Blanks of up to 300 kg are clamped on the work surface of a router's sliding table, whose frame is 2340 mm wide and has three cross beams, each 120 mm deep, starting 0, 370 and 740 mm behind its front. Clamps and a fence use M8 screws, with columns 200 mm apart to match a second support. A vice jaw is guided by a tongue 44 mm wide and 60 mm long, with 7 mm corner radii, on the table's centre line; the tongue's middle travels from 160 to 315 mm behind the front. The surface must be flat, light enough to push by hand and proof against damp wood dust; 20 are needed a year.

Flatness without machining the whole face points to aluminium tooling plate, 6061-T6, 15 mm thick. The beams are 250 mm apart, but their edges are rounded to 12 mm, so it spans 274 mm. Even with all 3000 N in one spot, and a strip 250 mm wide carrying it, it bends 0.07 mm if the beams hold it rigidly, and 0.27 mm if it merely rests on them. The beams are welded and not milled, though, and the screws would pull the plate to their shape. Its own weight does so too: held only at its ends, it would sag about 8 mm. So before it is laid, a straightedge along and across the bare beams shows the gaps, and shims fill all those over 0.1 mm at the screws.

The plate is 2340 x 780 mm and starts 80 mm behind the frame's front. A laser cuts the outline. A router then finishes the vice slot to 44.1 x 215 mm, because the tongue runs in it with 0.05 mm on each side, and breaks the edges.

Eighteen M8 screws in 9 mm deep counterbores hold it to the beams, with their heads below the surface. Their columns lie midway between those of the clamping grid: 12 columns and 5 rows, 140 mm apart, of M8 holes that are drilled through but threaded only 11 mm deep. The rear row lies over the last beam, the middle row over a beam's edge, and the two end columns over the tubes that close the frame's sides: if the threads ran through the full 15 mm, a long screw in any of these would meet steel and lift the plate instead of clamping the blank. The tap's lead cuts 3.75 mm further, to 14.75 mm, so a long screw jams within the plate. It can then feel tight while the blank is loose, so a screw must reach no more than 11 mm into any hole; those of the fence reach 10 mm. Left bare, the alloy doesn't rust in damp dust.

CAD program (CadQuery, mm):

```python
"""Table top. Its underside is on z = 0, and its middle, 470 mm behind the frame's front, on y = 0; y runs back.
The Y constants count from the machine's front, 880 mm ahead of the frame's."""

import cadquery as cq

PITCH = {8: 1.25}
CLEARANCE = {8: 9}
COUNTERBORE = {8: 14}
TABLE_BEAM_W, TABLE_W, TABLE_Y0, TABLE_D = 120, 2340, 880, 860
TABLE_Y = TABLE_Y0 + TABLE_D / 2
TABLE_PITCH = (TABLE_D - TABLE_BEAM_W) / 2
TOP_T, TOP_Y0, TOP_SCREW, TOP_SCREW_PITCH, TOP_SCREWS, TOP_FRONT_ROW = 15, TABLE_Y0 + 80, 8, 400, 6, TABLE_Y0 + 98
TOP_SCREW_SINK = 9
GRID_THREAD, GRID_PITCH, GRID_COLUMNS, GRID_YS = 8, 200, 12, (1090, 1230, 1370, 1510, 1650)
GRID_DEEP = 11  # the threads stop short of the underside, so that a long screw can't push on the frame
JAW_Y = 1160
JAW_RANGE = (-120, 35)
VICE_NUT_L = 60
TONGUE_W = 44
SLOT_R = 7
SLIDE_PLAY = 0.05


def row(pitch, count, middle=0):
    return [middle + pitch * (k - (count - 1) / 2) for k in range(count)]


def drill_size(thread):
    return round(round((thread - PITCH[thread]) * 10 + 0.01) / 10, 1)


TABLE_BEAM_YS = row(TABLE_PITCH, 3, TABLE_Y)
TOP_D, TOP_Y = TABLE_Y0 + TABLE_D - TOP_Y0, (TABLE_Y0 + TABLE_D + TOP_Y0) / 2
SLOT_W, SLOT_L, SLOT_Y = TONGUE_W + 2 * SLIDE_PLAY, JAW_RANGE[1] - JAW_RANGE[0] + VICE_NUT_L, JAW_Y + sum(JAW_RANGE) / 2
# The beams are shimmed at these screws before the plate is laid
TOP_SCREWS_AT = [(x, y - TOP_Y) for y in (TOP_FRONT_ROW, *TABLE_BEAM_YS[1:]) for x in row(TOP_SCREW_PITCH, TOP_SCREWS)]
GRID_THREADS = [(x, y - TOP_Y) for y in GRID_YS for x in row(GRID_PITCH, GRID_COLUMNS)]

slot = (
    cq.Workplane("XY", origin=(0, SLOT_Y - TOP_Y, 0))
    .rect(SLOT_W, SLOT_L)
    .extrude(TOP_T)
    .edges("|Z")
    .fillet(SLOT_R)
)

top = (
    cq.Workplane("XY")
    .box(TABLE_W, TOP_D, TOP_T, centered=(True, True, False))
    .cut(slot)
    .faces(">Z")
    .workplane(origin=(0, 0, TOP_T))
    .pushPoints(TOP_SCREWS_AT)
    .cboreHole(CLEARANCE[TOP_SCREW], COUNTERBORE[TOP_SCREW], TOP_SCREW_SINK)
    .faces(">Z")
    .workplane(origin=(0, 0, TOP_T))
    .pushPoints(GRID_THREADS)
    .cboreHole(drill_size(GRID_THREAD), GRID_THREAD, GRID_DEEP)
)

result = top
```
